The turret of a cleanroom robot is a plate with a hood screwed down over it. Air inside carries particles from belts and must not leave through this joint.

- The plate has a groove 1 mm deep and 4 mm wide. It follows a long round-ended outline: two half circles with centres 134 mm apart, inner radius 67 mm, outer radius 71 mm, joined by straight sides.
- The hood's flat rim covers the groove and must come to rest on the plate, metal to metal, since it locates other parts.
- The hood is held only near its top, so the seal may push back only lightly.
- The pressure difference is that of a small fan.
- The hood comes off for service and the seal is used again.

Design the seal. 300 a year.

A fan's pressure needs little sealing force, and the hood must still sit down on metal. Soft urethane foam suits both; a solid rubber cord would push back harder.

The sheet is 1.5 mm thick. In the 1 mm groove it stands 0.5 mm proud, and the hood squeezes it by a third before the rim meets the plate. The groove's depth, not the screws, sets the squeeze.

The band is 3.5 mm wide, between radii 67.25 and 70.75 mm, which leaves 0.25 mm on each side for laying it in and for spread. I cut it as one closed ring on a steel-rule die. Strip from a roll would waste less foam, but it would have a butt joint that can open, and it would have to be bent round the ends.

The part in build123d (millimetres):

```python
"""Turret gasket."""

from build123d import *

SHOULDER_X = 67
GASKET_T = 1.5
GASKET_W = 3.5
TURRET_R = 73
TURRET_GASKET = 2.25
CUT = Mode.SUBTRACT


def layer(sketch, z0, z1, mode=Mode.ADD):
    extrude(Pos(0, 0, z0) * sketch, z1 - z0, dir=(0, 0, 1), mode=mode)


def slots(points, width, travel, angle=0):
    with BuildSketch() as shape:
        with Locations(*points):
            SlotCenterToCenter(travel, width, rotation=angle)
    return shape.sketch


def gasket_band(opening, play=0):
    """A band round an opening, which is a function that gives its outline grown by so much."""
    with BuildSketch() as shape:
        add(opening(GASKET_W + play))
        add(opening(-play), mode=CUT)
    return shape.sketch


def turret_outline(inset=0):
    return slots([(0, 0)], 2 * (TURRET_R - inset), 2 * SHOULDER_X)


def turret_opening(grown):
    return turret_outline(TURRET_GASKET + GASKET_W - grown)


opening = turret_opening

with BuildPart() as ring:
    layer(gasket_band(opening), 0, GASKET_T)

result = ring.part
```
